- Seals a plastic vent cap to the outside of a coated aluminium wall. Air must still pass between the cap and a 16 mm hole in the wall. The datum is the hole's centre.
- Cap foot: a hexagon 36.5 mm across flats with corners of radius 6, two of them on the x axis. Its rim is only 2 mm wide.
- Two ears, 6.2 mm wide, carry M3 screws at x = ±23.
- The screws enter closed nuts, whose 4.4 mm shanks stand 1.2 mm proud of the wall. The cap stops on them, so the closed gap is 1.2 mm.
- The cap must not bow between its two screws.
- Rain and water jets (IP65), -20 to 50 °C.
- 100,000 a year.

Two small screws on a plastic cap can't press hard, so I want a seal that closes softly. Closed-cell foam, 2 mm thick, goes down to the 1.2 mm gap at 40% squeeze; the nut shanks set that, not the fitter's hand.

The outline follows the cap's hexagon. A 24 mm opening leaves 4 mm round the wall's hole for air. It also leaves about 4 mm of foam inside the 2 mm rim at the flats, so the rim's inner edge still lands on foam if the gasket sits a little off centre.

A strap 7.4 mm wide runs out to both screws. Its holes are 4.4 mm, a close fit on the shanks, which locate the gasket during fitting. That leaves 1.5 mm of foam beside each hole, enough to handle without tearing.

It is flat with plain edges, so a steel-rule die cuts it from sheet in one stroke.

The part in OpenSCAD (millimetres):

```openscad
// Vent gasket.

$fn = 96;

GASKET_WEB = 1.5;
FOAM_T = 2;  // closed-cell foam, before it is squeezed
VENT_FLATS = 36.5;
VENT_CORNER_R = 6;
VENT_EARS = [[-23, 0], [23, 0]];
VENT_HOLE_D = 16;
VENT_NUT_SHANK = 4.4;

module vent_outline() {
    offset(r = VENT_CORNER_R)
        circle(r = (VENT_FLATS / 2 - VENT_CORNER_R) / cos(30), $fn = 6);
}

module gasket() {
    linear_extrude(height = FOAM_T)
        difference() {
            union() {
                vent_outline();
                hull()
                    for (p = VENT_EARS)
                        translate(p)
                            circle(d = VENT_NUT_SHANK + 2 * GASKET_WEB);
            }
            circle(r = VENT_HOLE_D / 2 + 4);
            for (p = VENT_EARS)
                translate(p)
                    circle(d = VENT_NUT_SHANK);
        }
}

gasket();
```
